A robot arm's cables run up through a fixed steel tube, and at the top they twist as the arm turns up to 175° each way. Both tube ends need a lining that protects the cables.

- The tube's bore is 19 mm, with a 0.3 mm chamfer at its mouth.
- Measured from the tube's end, a groove 19.8 mm in diameter runs from 4.75 to 7.25 mm deep.
- The cable bundle is 10.6 mm thick and needs a clear passage of at least 15 mm.
- Outside the tube there is room for a diameter of 23.5 mm and a height of 2 mm.
- The lining must stay put when cables are drawn through, and go in without tools or glue.
- One part serves both ends: 1,000 a year.

Cables rub here at every base move, so the lining is acetal, which is slippery and elastic enough to snap in. It is turned from tube and slit with a saw, which needs no mould.

The body is 18.94 mm across, a free fit in the 19 mm bore, and the passage is 17 mm. That leaves a wall just under 1 mm. A barb 19.6 mm across and 2 mm long sits at the inner end. Entering the bore squeezes it by 0.6 / 19.6 = 3 %, which acetal recovers from. But squeezing a closed ring that far over the barb's 45° lead-in would take a push of over 500 N, far more than a hand gives. So four saw cuts run across the inner end, 1 mm wide and 7 mm deep, up to the rim, with their edges deburred. They part the body into eight fingers that bend inward. On a rigid rim these would take a push of about 70 N; the thin rim tips with them, so the real push is well below that. Once in, the barb opens into the groove with 0.25 mm to spare at each side.

A rim 22 mm across and 1 mm thick stops the bush on the tube's end and covers the steel edge. The bore's outer mouth has a 0.7 mm chamfer, so the bundle doesn't bend over a sharp corner.

The part in OpenSCAD (millimetres):

```openscad
// Cable bush.

$fn = 96;
eps = 0.01;

COLUMN_BORE = 19;
// at both ends of the column
BUSH_BORE = 17;
BUSH_L = 7;
BUSH_RIM_D = 22;
BUSH_RIM = 1;
BUSH_PLAY = 0.06;
BARB = 0.3;
BARB_L = 2;
// saw cuts across the inner end, up to the rim: they leave eight fingers that bend inward; deburr the edges
SLITS = 4;
SLIT_W = 1;

// profile points are [r, z] or, with a broken corner, [r, z, cut]
function broken(profile) =
    let (n = len(profile))
    [for (i = [0 : n - 1])
        let (p = profile[i], corner = [p[0], p[1]])
        each len(p) == 2
            ? [corner]
            : [for (other = [profile[(i + n - 1) % n], profile[(i + 1) % n]])
                let (side = [other[0], other[1]] - corner)
                corner + side * p[2] / norm(side)]];

BUSH_R = (COLUMN_BORE - BUSH_PLAY) / 2;
BARB_R = COLUMN_BORE / 2 + BARB;
BUSH = [
    [BUSH_BORE / 2, -BUSH_L, 0.2],
    [BARB_R, -BUSH_L, 0.6],
    [BARB_R, BARB_L - BUSH_L],
    [BUSH_R, BARB_L - BUSH_L],
    [BUSH_R, 0],
    [BUSH_RIM_D / 2, 0],
    [BUSH_RIM_D / 2, BUSH_RIM],
    [BUSH_BORE / 2, BUSH_RIM, 0.7]
];

module slit() {
    mirror([0, 0, 1])
        translate([-BUSH_RIM_D, -SLIT_W / 2, 0])
            cube([2 * BUSH_RIM_D, SLIT_W, BUSH_L + eps]);
}

difference() {
    rotate_extrude()
        polygon(broken(BUSH));
    for (i = [0 : SLITS - 1])
        rotate([0, 0, i * 180 / SLITS])
            slit();
}
```
